The leads of a robot's last motor leave its wrist through a hollow steel journal, then turn sharply into a loop beside it.

- Journal: bore 32, 18.5 long, with a flat flange 69.5 across at the loop's end.
- Four M3 screw heads, 5.5 across, lie on that flange on a 64 circle.
- Two leads of 3.5 and an earth wire of 2.5 pass through. At assembly so do the leads' plugs, 10 × 7 in section.
- The wrist bends 115° each way, many times a minute, so the leads work to and fro at the mouth.
- The part must protect them from the steel along the whole bore and at the mouth.
- It must stay put without anything that could catch a lead.
- One per robot, 300 robots a year.

Bare steel edges would wear the jackets wherever the leads work to and fro, so the bore gets a sleeve of acetal, which is smooth and wears little. It is turned from rod.

The sleeve is 32.2 across in a 32 bore. That press holds it, with no screw or clip near the leads. Acetal under steady strain loses about half its grip in a thousand hours, and on this diameter it shrinks 0.003 mm more than steel for each degree of cooling. A press of 0.08 mm would be too light: some 0.04 would be left, about 13° of cooling would free the sleeve, and it could creep out. Half of the 0.2 mm press lasts through some 30° of cooling. It is as long as the journal, 18.5 mm, so no steel is left bare. A wall of 1.6 mm leaves a 29 mm bore, about 28.8 once it is pressed in, through which a 10 × 7 plug, 12.2 across its corners, passes easily.

The mouth matters most, since the leads bend there at every move. A flange 38 across and 2 thick covers the journal's edge, and well clears the screw heads, which begin at a diameter of 58.5. It also stops the sleeve when it is pressed in. The bore opens into it with a 3 mm radius, cut in a second set-up, so the leads roll over a curve instead of a corner.

The part in build123d (millimetres):

```python
"""Wrist liner."""

from collections import namedtuple
from functools import cache
from build123d import *

LEAD_IN = 0.5
Bearing = namedtuple("Bearing", "number bore outer wide grams")
BEARING_6808 = Bearing(6808, 40, 52, 7, 33)
TUBE_WALL = 1.5
CHEEK_SEAT = 41
WRIST_HALF = 33.5
WRIST_BEARING = BEARING_6808
STUB_BORE = 32
STUB_FLANGE = 4
LINER_FLANGE, LINER_MOUTH, LINER_TIGHT = (38, 2), 3, 0.2  # flange's diameter and thickness, mouth's radius, press in the journal, of which half relaxes


def stepped(outside, inside):
    """A section from (diameter, end) steps that run upward, with a lead-in at each end. The first step's end is the bottom."""
    def run(steps, way):
        points = [(d / 2, z) for (_, start), (d, end) in zip(steps, steps[1:]) for z in (start, end)]
        (r0, z0), (r1, z1) = points[0], points[-1]
        return [(r0 - way * LEAD_IN, z0), (r0, z0 + LEAD_IN), *points[1:-1], (r1, z1 - LEAD_IN), (r1 - way * LEAD_IN, z1)]
    return run(outside, 1) + run(inside, -1)[::-1]


def revolved(profile):
    """Adds a turned body, from its (radius, z) section, to the part being built."""
    with BuildSketch(Plane.XZ) as half:
        Polygon(*profile, align=None)
    revolve(half.sketch, axis=Axis.Z)


STUB_SHOULDER = CHEEK_SEAT - WRIST_HALF
LINER_PROFILE = stepped([(0, -STUB_FLANGE - LINER_FLANGE[1]), (LINER_FLANGE[0], -STUB_FLANGE), (STUB_BORE + LINER_TIGHT, STUB_SHOULDER + WRIST_BEARING.wide)],
                        [(0, -STUB_FLANGE - LINER_FLANGE[1]), (STUB_BORE - 2 * TUBE_WALL, STUB_SHOULDER + WRIST_BEARING.wide)])


@cache
def make_wrist_liner():
    """Keeps the leads of the last motor off the journal's steel. Its mouth is rounded where they turn into their loop. Drawn mouth down, with z = 0 on the back of the journal's flange, which is 4 thick"""
    with BuildPart() as liner:
        revolved(LINER_PROFILE)
        with BuildSketch(Plane.XZ) as mouth:
            with Locations((STUB_BORE / 2 - TUBE_WALL + LINER_MOUTH, LINER_MOUTH - STUB_FLANGE - LINER_FLANGE[1])):
                Rectangle(LINER_MOUTH, LINER_MOUTH, align=Align.MAX)
                Circle(LINER_MOUTH, mode=Mode.SUBTRACT)
        revolve(mouth.sketch, axis=Axis.Z, mode=Mode.SUBTRACT)
    return liner.part


result = make_wrist_liner()
```
